- Swings under a bag and carries its edge. Five per gripper on one hinged bar, 500 a year.
- Datum: hinge axis, with the finger shut.
- Bar: 3 mm thick, from 9 to 29 mm below the axis; its outer face, 13 mm outside the axis, takes the finger.
- The bag's underside lies 63 mm below the axis. The jaw's rubber face is 7 mm inside it; reach at least 30 mm past that.
- On the second and fourth, a 3 mm thick drive lug stands on the outer face, its pin 26 mm below the axis.
- Fingers enter between conveyor rollers: gaps 30 mm wide, no more than 25 mm deep below the bag.
- Load: 147 N, possibly all on one tip.
- Bags rub it all day.

An L of flat bar is enough: one leg down from the hinged bar, one in under the bag. At 20 mm wide it has 5 mm free on each side in a roller gap.

The legs measure 60 and 62 mm outside. The first starts level with the bar's top edge and puts the carrying face 63 mm below the hinge. The second ends 36 mm past the rubber. With 6 mm thickness and rounded edges, the full 147 N on one tip gives 147 x 59 / 118 = 74 MPa at the bend, about a third of yield for 304.

The blank is laser cut and folded once, at an inside radius of 9 mm, so there is no weld in the corner that carries the load. Bags will wear the coating off, and stainless does not rust where it goes. The outer face stays flat for the lug.

Square tip corners and sharp edges can slit a bag that rests or rubs on them. So the tip's two corners have a radius of 5 mm in the blank, which keeps the full width to 31 mm past the rubber, and all edges of the second leg are rounded to 1 mm before the fold. The rounding runs on up the sides of the first leg, and the welds fill it at the bar.

CAD program (build123d, mm):

```python
"""Finger. Origin on the inner face at the first leg's upper end, mid-width: 9 below the hinge axis and 13 outside it.
With the finger shut, x runs down and z outward."""

from build123d import *

FINGER_W = 20
FINGER_T = 6
FINGER_UPPER = 60
FINGER_LOWER = 62
FINGER_R = 9
TIP_R = 5
EDGE_R = 1

with BuildPart() as part:
    with BuildSketch(Plane.XZ) as side:
        heel, tip = FINGER_UPPER - FINGER_T, FINGER_T - FINGER_LOWER
        Polygon((0, 0), (heel, 0), (heel, tip), (FINGER_UPPER, tip), (FINGER_UPPER, FINGER_T), (0, FINGER_T), align=None)
        fillet(side.vertices().sort_by_distance((heel, 0, 0))[0], FINGER_R)
        fillet(side.vertices().sort_by_distance((FINGER_UPPER, FINGER_T, 0))[0], FINGER_R + FINGER_T)
    extrude(amount=FINGER_W / 2, both=True)
    # Nothing sharp under a bag: the tip's corners first, then its two edges, from which the rounding runs on along both legs
    fillet(part.edges().filter_by(Axis.X).group_by(Axis.Z)[0], TIP_R)
    fillet(part.edges().filter_by(Axis.Y).group_by(Axis.Z)[0], EDGE_R)

result = part.part
```
